Cable wires reach a valve base through this removable cover. Datum: centre of the base's end face, depth outward; x across, y up; mm.

- End face: 45 × 30, with a wiring opening about 40 × 25.
- A terminal board stands out to depth 8.5, 36 wide, near mid-height; wires need bending room beyond it.
- Base threads: M3, 8.5 deep, at (-19.3, 11.8) and (19.3, -11.8).
- Screws: M3 × 40, thread only on the last 7.5, neck 2.2, head 5.6. They must stay in the cover when it is opened. One also holds a chain eye 0.6 thick.
- Cable gland: G1/2 in the middle of the outer end, sealed by a 25 washer on a flat face.
- The joint to the base must keep out splashes.
- The valve's coil hangs above, from y 15.3; the machine's surface is at y -15.
- 24 V, -5 to 60 °C; 50,000 a year.

A hollow box with an insulating wall is a plain moulding job. Glass-filled PBT is stiff and takes up little water, so the threads keep their size.

The cover follows the 45 × 30 mm face, just below the coil, and is 38.5 mm long. Walls are 2.5 mm with 0.5° of draft, parted at the rim. A recess in the rim, 1.2 mm deep, takes a 1.5 mm gasket at 20% squeeze.

The end wall alone is too thin for the gland. A boss inside brings the G1/2 thread to 8 mm, more than four turns. The flat end outside seats the washer.

Corner notches put the screw heads at 32.5 mm, so 7.5 mm of thread reaches into the base, or 6.9 mm with the chain eye. Just under each head is a 3 mm length of M3 thread. The screw is turned through it once; after that its 2.2 mm neck runs free there, and the screw cannot fall out. The gland and screw threads are cut in one set-up after moulding.

CAD program (build123d, mm):

```python
"""Junction cover. The rim lies on the base's end face at z = 0; depth outward runs toward -z."""

from collections import namedtuple
from math import radians, tan
from build123d import *

Thread = namedtuple("Thread", "d pitch core")
M3 = Thread(3, 0.5, 2.5)
G_2 = Thread(20.96, 1.814, 19)  # G1/2, ISO 228: parallel, sealed on its face
M3_CLEAR = 3.4
DRILL_POINT = 140
DRAFT = 0.5
GASKET_SEAT = 1.2
BASE_W = 45
BASE_H = 30
JUNCTION_L, JUNCTION_SEAT, JUNCTION_WALL = 38.5, 32.5, 2.5
JUNCTION_SCREWS = [(-19.3, 11.8), (19.3, -11.8)]
CAPTIVE_THREAD = 3
GLAND_IN = 8
GLAND_THREAD = 11.5
CUT = Mode.SUBTRACT
Drilling = namedtuple("Drilling", "name at out d depth thread tapped point", defaults=(None, 0, DRILL_POINT))


def tapped(name, at, out, thread, length):
    return Drilling(name, at, out, thread.core, length + round(2 * thread.pitch), thread, length)


JUNCTION_HOLES = [
    tapped("cable entry", (0, 0, -JUNCTION_L), (0, 0, -1), G_2, GLAND_THREAD),
    *[tapped("captive screws", (*at, -JUNCTION_SEAT), (0, 0, -1), M3, CAPTIVE_THREAD + 1.5) for at in JUNCTION_SCREWS],
]


def turned(*profile):
    """A solid of revolution about z, from (radius, z) corners."""
    with BuildPart() as solid:
        with BuildSketch(Plane.XZ):
            Polygon(*profile, align=None)
        revolve(axis=Axis.Z)
    return solid.part


def drilled(hole):
    r = hole.d / 2
    mouth = [(r, -hole.tapped), (hole.thread.d / 2, -hole.tapped), (hole.thread.d / 2, 0)] if hole.thread else [(r, 0)]
    return Plane(hole.at, z_dir=hole.out) * turned((0, 0), (0, -hole.depth - r * tan(radians(90 - hole.point / 2))), (r, -hole.depth), *mouth)


def corner_notches(screws, inset):
    """The corners round screw heads; inset runs from a screw's axis to the notch's walls."""
    with BuildSketch() as notches:
        with Locations(*[(x + x / abs(x) * 5, y + y / abs(y) * 5) for x, y in screws]):
            RectangleRounded(2 * inset + 10, 2 * inset + 10, 1.5)
    return notches.sketch


def junction_mouth(grow=0):
    with BuildSketch() as mouth:
        Rectangle(BASE_W - 2 * (JUNCTION_WALL - grow), BASE_H - 2 * (JUNCTION_WALL - grow))
        add(corner_notches(JUNCTION_SCREWS, 4.8 - grow), mode=CUT)
        fillet([v for v in mouth.vertices() if min(BASE_W / 2 - abs(v.X), BASE_H / 2 - abs(v.Y)) < 3], 1 + grow / 2)
    return mouth.sketch


def junction_moulding():
    floor = JUNCTION_WALL - JUNCTION_L
    with BuildPart() as cover:
        with BuildSketch():
            RectangleRounded(BASE_W, BASE_H, 0.8)
        extrude(amount=-JUNCTION_L, taper=DRAFT)
        with BuildSketch(Plane.XZ):  # the sides lean in beyond the screw seats
            Polygon((BASE_W / 2 - 1.3, -JUNCTION_L), (BASE_W / 2, -JUNCTION_L), (BASE_W / 2, 1 - JUNCTION_SEAT), align=None)
            mirror(about=Plane.YZ)
        extrude(amount=BASE_H, both=True, mode=CUT)
        with BuildSketch(Plane.XY.offset(-JUNCTION_SEAT)):
            add(corner_notches(JUNCTION_SCREWS, 3))
        extrude(amount=JUNCTION_SEAT - JUNCTION_L, taper=-1, mode=CUT)
        extrude(junction_mouth(), floor, taper=DRAFT, mode=CUT)
        extrude(junction_mouth(1.6), -GASKET_SEAT, mode=CUT)
        with BuildSketch(Plane.XY.offset(floor)):  # boss of the gland's thread
            Circle(G_2.d / 2 + 3.6)
        extrude(amount=GLAND_IN - JUNCTION_WALL, taper=1)
        with BuildSketch(Plane.XY.offset(-JUNCTION_L)):
            Circle(G_2.core / 2 - 0.3)
        extrude(amount=GLAND_IN, taper=-1, mode=CUT)
        with BuildSketch():
            with Locations(*JUNCTION_SCREWS):
                Circle(M3_CLEAR / 2 + 0.25)
        extrude(amount=CAPTIVE_THREAD - JUNCTION_SEAT, taper=DRAFT, mode=CUT)
        with Locations(*JUNCTION_SCREWS):
            Hole(M3.core / 2 - 0.1)
    return cover.part


with BuildPart() as cover:
    add(junction_moulding())
    add([drilled(hole) for hole in JUNCTION_HOLES], mode=CUT)

result = cover.part
```
